This piece turns a compass card to north. The card turns in silicone oil and hangs from a pivot point 2.9 mm above the magnet's upper face. Datum: card axis; mm.

- It lies flat under the card. A hub shank of 3.2 passes through it and is staked over it.
- Two pegs on the card, 1.2 across and 0.5 long, at 15 towards north and 13 towards south, set its direction.
- The card tilts 8°. Below the magnet's upper face the floor is 2.8 away out to R12, falling to 3.5 beyond R18.
- Used in northern countries, where the field's vertical part, about 45 µT, pulls the north end down. The card must still hang level.
- It must keep its magnetism for years.
- 200,000 a year.

A long, thin strip holds its magnetism better than a short one, so the length is taken close to the limit: 38 mm, with 0.33 mm left above the floor at full tilt. It is 6 mm wide and 0.5 mm thick.

O1 tool steel is blanked soft, holes and outline together, then hardened right through so that it stays magnetised. It is blackened, and magnetised once it is on the card. I expect about 0.05 A m².

The field's dip then turns the card with 0.05 x 45 µT = 0.0023 N mm. The strip weighs 0.85 g, or 0.75 g in oil, so moving its outline 0.3 mm towards the south gives 0.0074 N x 0.3 mm = 0.0022 N mm the other way, which levels the card.

The 3.3 mm hub hole leaves 1.35 mm of steel on each side, enough to punch cleanly. The 1.3 mm peg holes keep the strip in line with the card. The corners are rounded 1 mm.

CAD program (FreeCAD, mm):

```python
"""Magnet. High-carbon steel, hardened right through and magnetised along x to about 0.05 A m2."""

import FreeCAD as App
import Part
from FreeCAD import Vector

CARD_HOLE = 3.3
PEGS = [(15, 0), (-13, 0)]
PEG_HOLE = 1.3
MAGNET_L, MAGNET_W, MAGNET_T, MAGNET_CORNER = 38, 6, 0.5, 1
MAGNET_X = -0.3  # its weight, set toward the south, balances the field's northern dip

magnet = Part.makeBox(
    MAGNET_L, MAGNET_W, MAGNET_T, Vector(MAGNET_X - MAGNET_L / 2, -MAGNET_W / 2, 0)
)
corners = [e for e in magnet.Edges if abs(e.tangentAt(e.FirstParameter).z) > 0.99]
magnet = magnet.makeFillet(MAGNET_CORNER, corners)

card_hole = Part.makeCylinder(CARD_HOLE / 2, MAGNET_T)
peg_holes = [Part.makeCylinder(PEG_HOLE / 2, MAGNET_T, Vector(x, y, 0)) for x, y in PEGS]

result = magnet.cut([card_hole] + peg_holes)
Part.show(result)
```
